- The part carries the moving end of a cable chain, behind a saddle that travels 310 mm at 60 mm/s.
- Datum: the rear edge of the saddle's flat top, on the line of its two M4 threads. These lie 9 and 40 in front of the edge.
- The chain's end link hangs below the level of the saddle's top. It is 36.5 wide and 28 long, and its centreline is 5.5 left of the datum. Its two M3 screws come from below, 70 and 80 behind the edge, and reach 3.5 past the link's base.
- The link's rear end is 86 behind the edge, where the chain must leave freely.
- A cover passes 9.8 above the saddle's top.
- Load: 10 N down from chain and cables.
- 150 a year, in a closed housing.

Only 9.8 mm is free above the saddle, so this is a flat plate and not a bracket. 2 mm of 304 leaves room for low M4 button heads.

It is laser-cut, 135 × 36.5, as wide as the chain. It overhangs the saddle by 86 and stops flush with the end link, so the chain bends away freely. With 10 N at the link's rear end, 86 mm out, the stress is 10 × 86 / 24.3 = 35 MPa and the sag about 0.45 mm, so no stiffening fold is needed.

The two M4 holes are 4.5 mm for adjustment. The chain's holes are tapped M3 directly: 2 mm holds four turns, and loose nuts would be awkward under the cover. The corners have a 4 mm radius.

The model, in CadQuery:

```python
"""Chain plate. The origin is the saddle's lower front right corner, with x to the right, y to the rear and z up; the brief's datum lies at (-18, 146, 161)."""

import cadquery as cq

CLEAR = {3: 3.4, 4: 4.5, 5: 5.5, 6: 6.6, 8: 9, 10: 11}

SADDLE_X = (-425, -389)
SADDLE_Y = (-277, -131)
SADDLE_Z = (56, 217)
LOOP_PITCH = 7.5
CHAIN_SCREWS = (-16, -6)
PLATE_T = 2
FEED_CHAIN_X = -412.5
FEED_CHAIN_Y = (290, -45)
CHAIN_PLATE_SCREWS = [(-407, -171), (-407, -140)]
FEED_CHAIN_W = 3 * LOOP_PITCH + 14

SADDLE_AT = (SADDLE_X[1], SADDLE_Y[0], SADDLE_Z[0])


def make_chain_plate():
    front, rear = -180, FEED_CHAIN_Y[1]
    return (
        cq.Workplane("XY", origin=(0, 0, SADDLE_Z[1]))
        .moveTo(FEED_CHAIN_X, (front + rear) / 2)
        .rect(FEED_CHAIN_W, rear - front)
        .extrude(PLATE_T)
        .edges("|Z")
        .fillet(4)
        .pushPoints(CHAIN_PLATE_SCREWS)
        .circle(CLEAR[4] / 2)
        .cutThruAll()
        .pushPoints([(FEED_CHAIN_X, FEED_CHAIN_Y[1] + y) for y in CHAIN_SCREWS])
        .circle(3 / 2)
        .cutThruAll()
        .translate(-cq.Vector(*SADDLE_AT))
    )


result = make_chain_plate()
```
